- Upper bearing plate of a swivelling torch head, which also carries the swivel's drive. 20 a year.
- Datum: swivel axis at the plate's underside; y toward the rear.
- Bearing 60 x 78 x 10 mm, top at z = 20 mm. It takes up to 850 N sideways.
- Three pillars with 16 mm spigots, 19.5 mm long: (±64, 60) and (0, 260) mm.
- Side cheeks at x = ±86 mm, M5 at y = 20, 100, 180 and 260 mm. Back plate at y = 279 mm, M6 at x = ±45 mm. All at z = 10 mm.
- A motor plate, 100 x 68 x 6 mm, lies at z = 6 mm and slides 10 mm along y about y = 194.4 mm. Four M5 on 82 x 40 mm. Below it, gearbox screw heads sweep a 60.5 mm circle.
- A guard band of 86 mm radius wraps the front below.
- Switch access at (−30, 52) mm; M6 earth screws at (−60, 125) and (22, 125) mm.

The bearing seat, pillar holes and screw faces must agree with each other, so one plate carries them all. It is milled from 20 mm ground 6061-T6. The front is a half circle of 86 mm radius, to match the guard band, and the sides run straight back to the back plate.

The bearing's bore is 10 mm deep from above and slightly tight. A 72 mm hole leaves a lip under the outer ring. The pillar holes go right through, and the 20 mm thickness gives the edge threads metal on both sides.

The motor plate lies in a pocket 14 mm deep, which leaves a 6 mm floor for its four threads. The pocket is 80 mm long, so the plate can slide its 10 mm with 1 mm to spare at each end. A slot 62 mm wide below it clears the gearbox screw heads along that travel. An 18 mm hole gives access to the switch.

CAD program (OpenSCAD, mm):

```openscad
// Upper swivel plate.

$fn = 192;
eps = 0.01;

LEAD_IN = 0.5;  // on a bore that fits
PRESS = 0.02;   // by which a seat is tight
STRIP_T = 8;
BLOCK_TOP = 28;
BEAM = 130;
BEAM_Y = 1785;
PLATE_T = 12;
BEAM_FRONT = BEAM_Y - BEAM / 2;
GEARBOX_D = 60;
DECK_FRONT = BEAM_FRONT - STRIP_T - BLOCK_TOP;
COLUMN_Y = DECK_FRONT - PLATE_T;
EAR_Y = [-115, -62];
AXIS_Y = 1262;
BACK_T = 16;
BACK_Y = COLUMN_Y + EAR_Y[0] - BACK_T - AXIS_Y;
DECK_R = 86;
SWIVEL_PLATE_T = 20;
SWIVEL_PLATE_Z = [1068, 1130];
CHEEK_SCREWS_Y = [20, 100, 180, 260];
BACK_SCREWS_X = 45;
SLEW = [60, 78, 10];  // bearings 6812
PILLAR_SPIGOT = 16;
PILLAR_AT = [[-64, 60], [64, 60], [0, 260]];
HOME_AT = [-30, 52];
HOME_WAY = 18;
SWIVEL_EARTH = [[-60, 125], [22, 125]];

// HTD 5M
C_BELT_PITCH = 5;
C_BELT_TEETH = 120;
C_BELT_SMALL = 20;
C_BELT_LARGE = 60;

C_SEAT = 1136;
BELT_TAKE_UP = 10;  // the slots of the motor plate
BELT_SLACK = 8;     // how far they let the motor in to fit its belt
C_PLATE = [100, 68];
C_PLATE_SCREWS = [82, 40];

// The distance between the two pulleys of an endless belt.
function belt_centres(pitch, teeth, small, large) =
    let (
        r1 = small * pitch / (2 * PI),
        r2 = large * pitch / (2 * PI),
        free = pitch * teeth - PI * (r1 + r2)
    )
    (free + sqrt(free * free - 8 * pow(r2 - r1, 2))) / 4;

C_MOTOR_Y = belt_centres(C_BELT_PITCH, C_BELT_TEETH, C_BELT_SMALL, C_BELT_LARGE);
BELT_SHIFT = BELT_TAKE_UP / 2 - BELT_SLACK;  // of a motor plate's screws from the middle of their slots

// A hole down from z = 0.
module drilled(d, depth) {
    translate([0, 0, -depth])
        cylinder(d = d, h = depth + eps);
}

// Holes through the whole plate.
module through(points, d) {
    for (p = points)
        translate([p[0], p[1], -eps])
            cylinder(d = d, h = SWIVEL_PLATE_T + 2 * eps);
}

// A bore that fits, with a lead-in.
module seat(d, depth, lead = LEAD_IN) {
    drilled(d, depth);
    translate([0, 0, -lead])
        cylinder(r1 = d / 2, r2 = d / 2 + lead + eps, h = lead + eps);
}

// A blind thread, with its core hole three pitches deeper.
module tapped(size, pitch, depth) {
    drilled(size, depth);
    drilled(size - pitch, depth + 3 * pitch);
}

module swivel_plate() {
    difference() {
        linear_extrude(SWIVEL_PLATE_T)
            union() {
                circle(DECK_R);
                translate([-DECK_R, 0])
                    square([2 * DECK_R, BACK_Y]);
            }
        through([[0, 0]], SLEW[1] - 6);
        through(PILLAR_AT, PILLAR_SPIGOT);
        for (s = [1, -1], y = CHEEK_SCREWS_Y)
            translate([s * DECK_R, y, SWIVEL_PLATE_T / 2])
                rotate([0, s * 90, 0])
                    tapped(5, 0.8, 15);
        for (s = [-1, 1])
            translate([s * BACK_SCREWS_X, BACK_Y, SWIVEL_PLATE_T / 2])
                rotate([-90, 0, 0])
                    tapped(6, 1, 18);
    }
}

difference() {
    swivel_plate();

    translate([0, 0, SWIVEL_PLATE_T])
        seat(SLEW[1] - PRESS, SLEW[2]);

    translate([0, C_MOTOR_Y + BELT_SHIFT, 0]) {
        // the motor plate slides here to tighten the belt
        translate([0, 0, C_SEAT - SWIVEL_PLATE_Z[1]])
            linear_extrude(SWIVEL_PLATE_T)
                offset(r = 8.5)
                    square([C_PLATE[0] + 2 - 17, C_PLATE[1] + BELT_TAKE_UP + 2 - 17], center = true);

        translate([0, 0, -eps])
            linear_extrude(SWIVEL_PLATE_T + 2 * eps)
                hull()
                    for (s = [-1, 1])
                        translate([0, s * BELT_TAKE_UP / 2])
                            circle(d = GEARBOX_D + 2);

        through([for (i = [-1, 1], j = [-1, 1]) [i * C_PLATE_SCREWS[0] / 2, j * C_PLATE_SCREWS[1] / 2]], 5);
    }

    through([HOME_AT], HOME_WAY);
    through(SWIVEL_EARTH, 6);
}
```
